Design the spacer that holds two aluminium sheets apart in the tuning drive of an RF matching box. Each sheet carries one bearing of an adjusting spindle. Two spacers stand beside each spindle, 21 mm from its axis, and one of them also keeps a travelling stop nut from turning.

- Distance between the sheets' facing sides: 55.5 mm. It sets the gap of a 12 N/mm spring.
- Each sheet is 2 mm thick, with a reamed 6 mm hole for the spacer. The holes must keep the two bearings in line.
- The sheets are fixed from their outer sides, one after the other, and come apart for service.
- The nut slides along the spacer on a 10.5 mm hole, between 9 and 34 mm from one of the sheets.
- A driver forced to 3 N m at the end of travel must do no harm.
- The same piece serves in all places.
- Indoor air, 10 to 40 °C; 800 a year.

Two sheets have to stand 55.5 mm apart with their bearings in line, so the length and both locating ends are turned on one piece of brass bar. An error of 0.1 mm in length changes the spring force by only 1.2 N.

The body is 10 mm in diameter, which leaves the nut's 10.5 mm hole free to slide. Each end has a 5.9 mm spigot for the reamed 6 mm hole. It is 1.5 mm long, shorter than the 2 mm sheet, so the screw clamps the sheet against the shoulder and not the spigot. Both ends are tapped M4, 12 mm deep.

A round pillar would turn with its screws, so a 3 mm cross hole at mid-length takes a pin to hold it.

At the stop the nut pushes sideways with 3 N m / 21 mm = 143 N. Taken at mid-length, that bends the pillar with 143 × 55.5 / 4 = 2.0 N m, or about 40 MPa at the cross hole even with the hole turned the worst way.

The model, in build123d:

```python
"""Pillar."""

from build123d import *

PANEL_T = 4
BUSH_FLANGE = 2
GEAR_Z = 36.5
GEAR_L = 12
WAVE_GAP = 4.5
SHIM_T = 0.5
PLATE_Z = GEAR_Z + GEAR_L + WAVE_GAP + SHIM_T + BUSH_FLANGE
PILLAR_D = 10
SPIGOT_D = 6
SPIGOT_L = 1.5
SPIGOT_PLAY = 0.1
PILLAR_TAP = 12
TOMMY_HOLE = 3
UP = Rot()
DOWN = Rot(180, 0, 0)
FRONT = Rot(90, 0, 0)
ON_BASE = (Align.CENTER, Align.CENTER, Align.MIN)


def holes(at, places, d, depth=PANEL_T):
    """Holes at places of the product, in the piece that stands at `at`."""
    with Locations(*[at.inverse() * p for p in places]):
        Hole(d / 2, depth)


def disc(d, z0, z1, mode=Mode.ADD):
    with Locations((0, 0, z0)):
        Cylinder(d / 2, z1 - z0, align=ON_BASE, mode=mode)


with BuildPart() as pillar:
    disc(PILLAR_D, 0, PLATE_Z)
    disc(SPIGOT_D - SPIGOT_PLAY, -SPIGOT_L, PLATE_Z + SPIGOT_L)
    holes(UP, [Pos(0, 0, -SPIGOT_L) * DOWN, Pos(0, 0, PLATE_Z + SPIGOT_L)], 4, PILLAR_TAP)
    holes(UP, [Pos(0, 0, PLATE_Z / 2) * FRONT], TOMMY_HOLE, PILLAR_D)  # a pin holds it while its screws are turned

result = pillar.part
```
